Four of these join each cooling unit's headers to its heat exchangers. One end meets the side of a 101.6 x 2 mm stainless header at right angles; the header's hole will be cut to suit your part. The other end meets the neck of a 3 in hygienic ferrule, 76.2 x 1.6 mm, 254 mm from the header's axis.

Two of the four carry facility water at 10 bar and two carry water-glycol at 6 bar, up to 600 L/min each. Both joints are permanent and must leave no ledge or crevice in the flow. The ferrule's face has to come out square to the exchanger's port. 2400 a year.

The ferrule's neck sets the tube, 76.2 x 1.6 in 316 stainless. At 600 L/min its 73 mm bore gives 2.4 m/s, and 10 bar stresses the plain wall to 24 MPa.

The real choice is the foot. If the tube passed into the header, its edge would stand in the flow and trap dirt. So the foot is cut to a saddle of 50.8 mm radius that sits on the header's outside, over a hole of the same 73 mm bore. The weld then runs round the outside, where the torch can reach it.

The saddle's tips reach down to 34 mm from the header's axis, so the blank is 220 mm long. It is sawn square, which gives the ferrule its true end, and the saddle is milled. The spool is passivated after welding.

The part in CadQuery (millimetres):

```python
"""Long stub."""

import math
import cadquery as cq

SKIN = 1.52
TUBE = 38.1
PROUD = 1
DEPTH = 1270
Y_REAR = DEPTH - SKIN - PROUD - TUBE / 2
MAIN_OD, MAIN_ELBOW = 101.6, 152.4
BRANCH_OD, BRANCH_WALL, BRANCH_ELBOW = 76.2, 1.6, 114.3
FERRULE_L = 21.5
GAP = 1.6
NECK = FERRULE_L + GAP / 2  # from a tube's end to the middle of the gasket
Y_OUTLET = Y_REAR - TUBE / 2 - MAIN_OD / 2
Y_NEAR = Y_OUTLET - 2 * MAIN_ELBOW
Y_FAR = Y_NEAR + MAIN_OD + TUBE
Y_PORT = Y_NEAR - BRANCH_ELBOW - NECK

bore = BRANCH_OD - 2 * BRANCH_WALL
saddle_start = int(math.sqrt(MAIN_OD ** 2 - bore ** 2) / 2 - 1)
end = Y_FAR - Y_PORT - NECK

main = cq.Workplane("YZ").circle(MAIN_OD / 2).extrude(MAIN_OD, both=True)

stub = (
    cq.Workplane("XY")
    .workplane(offset=saddle_start)
    .circle(BRANCH_OD / 2)
    .circle(bore / 2)
    .extrude(end - saddle_start)
    .cut(main)
)

result = stub
```
